Heights here run up from the wheel axle's centre line. The part is the upright shaft that carries a spreader's disc drive out of the gearbox. A pinion of 15 mm bore sits on it from 36.5 to 64 mm, held by a heavy 5 mm spring pin at 57.5 mm. Ball bearings 6004 (20 x 42 x 12 mm) lie at 70 to 82 mm and 106 to 118 mm, a lip seal for a 20 mm shaft at 122 to 129 mm, and the case ends at 130 mm. The shaft enters from above, with the pinion already waiting in the case. The disc's hub, bore 20.03 mm, starts at 249 mm; a 6 mm spring pin crosses it at 272 mm, and a separate agitator shaft fills it from 294 mm up. The shaft turns at 370 rpm and takes 92 N m if the disc jams. The lathe takes 300 mm. 600 a year.

The shaft ends at 293 mm, just under the agitator's shaft, which makes it 256.5 mm long and keeps it within the lathe. It is turned from 42CrMo4, cross-drilled, ground on its bearing seats and zinc plated with the fits masked.

Between the bearings stands a 25 mm collar, 24 mm long. Both bearings are pressed against it on the bench, and the whole set is then lowered into the case. The nose below steps down to 15 mm and slides into the waiting pinion.

The seats are 20.005 mm, a firm fit that also runs under the seal. Above the case the shaft is 19.96 mm, so that the disc's hub slides on and can be taken off again.

The 5 mm pin holds 17.5 kN across two sections. On a 15 mm nose that is 17.5 / 2 x 15 = 131 N m, more than the 92 N m of a jam.

The model, in OpenSCAD:

```openscad
// Pinion shaft. Its bearings are pressed against the collar before it goes into the case.

$fn = 96;

HUB_PIN_Z = 272;
SPRING_PIN_D = 6;
JOINT_Z = 293;
SHAFT_D = 20;
STUB_D = 19.96;
COLLAR_D = 25;
NOSE_D = 15;
BEARING_W = 12;
JOURNAL_D = SHAFT_D + 0.005;
NOSE_FIT = NOSE_D - 0.02;
PINION_TOE = 36.5;
PINION_TOP = 64;
PINION_PIN_Z = 57.5;
PINION_PIN_D = 5;
BEARINGS_Z = [70, 106];
NECK_Z = 130;

// The (r, z) outline of the shaft, with both ends chamfered
PINION_SHAFT = [
    [0, PINION_TOE],
    [NOSE_FIT / 2 - 1, PINION_TOE],
    [NOSE_FIT / 2, PINION_TOE + 2],
    [NOSE_FIT / 2, PINION_TOP],
    [JOURNAL_D / 2, PINION_TOP],
    [JOURNAL_D / 2, BEARINGS_Z[0] + BEARING_W],
    [COLLAR_D / 2, BEARINGS_Z[0] + BEARING_W],
    [COLLAR_D / 2, BEARINGS_Z[1]],
    [JOURNAL_D / 2, BEARINGS_Z[1]],
    [JOURNAL_D / 2, NECK_Z],
    [STUB_D / 2, NECK_Z],
    [STUB_D / 2, JOINT_Z - 2],
    [STUB_D / 2 - 1, JOINT_Z],
    [0, JOINT_Z],
];

// The upright shaft is two lengths that meet in the disc's hub, for the lathe's 300 mm
module shaft() {
    rotate_extrude() polygon(PINION_SHAFT);
}

module cross_hole(z, d) {
    translate([0, 0, z])
        rotate([0, 90, 0])
            cylinder(d = d, h = 2 * COLLAR_D, center = true);
}

difference() {
    shaft();
    cross_hole(PINION_PIN_Z, PINION_PIN_D);
    cross_hole(HUB_PIN_Z, SPRING_PIN_D);
}
```
